Design the housing for the relay board of a battery-driven lift cart. Two are built a year.

It must hold:

- a board of 60 x 122 x 1.6 mm with four screw holes at 51 x 89 mm, tall plugs on top and soldered ends below;
- ten M12 cable glands with nuts 15 mm across flats, all on the side that faces the cart's middle;
- a main switch with an M12 bush and a charging socket with an M8 bush, both on the rear end, where the operator reaches them.

It stands on a side rail 30 mm wide, with an 8 mm slot along its middle that takes M4 nuts. Its outer side must not pass the rail's outer edge. A mast post stands 160 mm inboard of that edge, and the cables must turn in between. The board must come out from above. Expect dust, soot and knocks, but no hosing. The supply is 24 V.

Fourteen holes and eight screw posts in one shell, twice a year, suit printing. I use PA12 powder, which is tough against knocks and needs no mould.

The box is 78 x 150 x 87 mm, with 3 mm walls and a 4 mm floor. The board rests on four posts that rise 12 mm above the floor, clear of its soldered ends. Four more posts run to the top for a lid. All have 2.3 mm holes for self-tapping screws.

The glands sit in two rows of five, 26 mm apart along the box and 24 mm in height, so their nuts can be turned. The lower row is 46 mm up, which leaves about 20 mm between board and nuts for the plugs. The switch and the charging socket have their holes in the end wall.

Two 4.5 mm holes in the floor lie 15 mm from the outer side, over the rail's slot. At 78 mm wide, the box leaves 82 mm for glands and cables.

CAD program (build123d, mm):

```python
"""Control box. Stands on z = 0; the glands look toward +x, the main switch and the charging socket toward +y."""

from build123d import *

CELL = 30
CLEAR = {3: 3.4, 4: 4.5, 5: 5.5, 6: 6.6, 8: 9}
BOX = (78, 150, 87)
BOX_WALL = 3
BOX_FLOOR = 4
BOX_SCREWS, LID_SCREWS, GLANDS = 30, (33, 69), [(y, z) for z in (46, 70) for y in (-52, -26, 0, 26, 52)]
BOARD_HOLES = (25.5, 44.5)
BOARD_Z = 16
CHARGE_Z, CHARGE_D = 38, 8
LOW = (Align.CENTER, Align.CENTER, Align.MIN)
X, Y, Z = Vector(1, 0, 0), Vector(0, 1, 0), Vector(0, 0, 1)


def corners(x, y):
    return [(-x, -y), (x, -y), (x, y), (-x, y)]


def rod(start, way, d, length):
    return Solid.make_cylinder(d / 2, length, Plane(start, z_dir=way))


with BuildPart() as part:
    with BuildSketch():
        RectangleRounded(BOX[0], BOX[1], 4)
    extrude(amount=BOX[2])
    with BuildSketch(Plane.XY.offset(BOX_FLOOR)):
        RectangleRounded(BOX[0] - 2 * BOX_WALL, BOX[1] - 2 * BOX_WALL, 2)
    extrude(amount=BOX[2], mode=Mode.SUBTRACT)
    for places, d, top in ((LID_SCREWS, 9, BOX[2]), (BOARD_HOLES, 8, BOARD_Z)):
        with Locations(corners(*places)):
            Cylinder(d / 2, top, align=LOW)
        add([rod((x, y, top), -Z, 2.3, 10) for x, y in corners(*places)], mode=Mode.SUBTRACT)
    add([rod((CELL / 2 - BOX[0] / 2, y, 0), Z, CLEAR[4], BOX_FLOOR) for y in (-BOX_SCREWS, BOX_SCREWS)], mode=Mode.SUBTRACT)
    add([rod((BOX[0] / 2, y, z), -X, 12.4, BOX_WALL) for y, z in GLANDS], mode=Mode.SUBTRACT)
    add([rod((0, BOX[1] / 2, z), -Y, d + 0.4, BOX_WALL) for z, d in ((GLANDS[-1][1], 12), (CHARGE_Z, CHARGE_D))], mode=Mode.SUBTRACT)

result = part.part
```
